Please design the lever that stops a robot's turret after at least 180 degrees of turn each way. A dog on the turret swings it sideways against one of two stop cups.

Datum: pivot axis and the flat seat under the lever.
- Pivot: 20 mm shoulder, 20 mm long above the seat, under a 30 mm head.
- Turret axis: 338 mm from the pivot. The turret's collar turns at 196 mm radius; stay outside it.
- Dog: reaches 231 mm radius, is 31 mm wide, underside 57 mm above the seat.
- Cups: 32 mm faces, centred 66 mm from the pivot and 20 mm up. At 15 degrees of swing they meet a side that lies 20 mm off the lever's centre line, inner edge first, 48 mm out.

Wherever it is left, the lever must lie at least 15 mm deep in the dog's path. A runaway puts 80 kN sideways on it, 110 mm from the pivot. Workshop air, splash. 400 a year.

The runaway load sets the section. With the cup bearing at 48 mm, the bending moment is 80 kN × 62 mm = 5.0 kN m. A body 40 mm wide and 37 mm high has a modulus of 9,870 mm³, so it sees about 500 MPa. Twist adds to this, as the dog hits about 65 mm up and the middle of the body lies at 18.5 mm: 80 kN × 46.5 mm = 3.7 kN m, or about 310 MPa of shear in the sides. Together that is about 740 MPa. Quenched and tempered 42CrMo4 is only sure to bear 650 at this thickness, so a lever made of it would fall 90 MPa short and might take a set. The lever is therefore made of quenched and tempered 34CrNiMo6, which yields at 800 or more. That leaves only 8%, so it is still to be tested. 40 mm flat bar gives the width without milling the sides. The 37 mm height also covers the whole cup face, which ends 36 mm up.

The tail drops to 19.5 mm, which leaves 0.5 mm of play under the screw head. The pivot hole is reamed to 20.

The nose ends 138 mm from the pivot, 4 mm clear of the collar. Swung 15 degrees, it still lies 19 mm in the dog's path. It rises to 73 mm, so it overlaps the dog by 16 mm in height. Only above 53 mm is it milled down to 18 mm wide, which lets the turret turn to 181 degrees while the body below keeps its full width.

The model, in CadQuery:

```python
"""Stop lever."""

import cadquery as cq

LEVER_THICK = 37
LEVER_WIDTH = 40
LEVER_LENGTH = 138
LEVER_TAIL = (22, 19.5)
LEVER_NOSE = (30, 73)
NOSE_WIDTH = 18
NOSE_STEP = 53
LEVER_PIN = 20


def lever_outline():
    """Seen from the side, with the pivot at u = 0 and the nose toward -u."""
    (nose, height), (tail, thick) = LEVER_NOSE, LEVER_TAIL
    return [
        (-LEVER_LENGTH, 0, 2),
        (tail, 0, 2),
        (tail, thick, 2),
        (-22, thick, 12),
        (-38, LEVER_THICK, 10),
        (-78, LEVER_THICK, 16),
        (nose - LEVER_LENGTH, height, 4),
        (-LEVER_LENGTH, height, 2),
    ]


def make_stop_lever():
    """The turret's dog swings it, so that the turret is stopped at 181 degrees both ways. Wherever it is left, its nose lies 19 deep in the dog's path,
    and the dog meets it at a pressure angle of 35 degrees or less. A runaway puts 80 kN on the nose: about 740 MPa with the twist, so it is made of quenched and tempered 34CrNiMo6, which yields at 800.
    The lever is drawn on its side: its seat is y = 0, and the pivot axis runs along y at x = 0, z = 20."""
    points = lever_outline()
    lever = cq.Workplane("XY").polyline([(u, v) for u, v, _ in points]).close().extrude(LEVER_WIDTH)
    for u, v, radius in points:
        lever = lever.edges(cq.selectors.NearestToPointSelector((u, v, LEVER_WIDTH / 2))).fillet(radius)

    # pivot
    pivot = (
        cq.Workplane("XZ", origin=(0, LEVER_TAIL[1], LEVER_WIDTH / 2))
        .circle(LEVER_PIN / 2)
        .extrude(LEVER_TAIL[1] + 5)
    )
    lever = lever.cut(pivot)

    # flanks of the nose
    for way in (1, -1):
        flank = (
            cq.Workplane("XY", origin=(25 - LEVER_LENGTH, NOSE_STEP + 16, (LEVER_WIDTH + way * NOSE_WIDTH) / 2))
            .rect(76, 32)
            .extrude(way * ((LEVER_WIDTH - NOSE_WIDTH) / 2 + 1))
        )
        lever = lever.cut(flank)
    return lever


result = make_stop_lever()
```
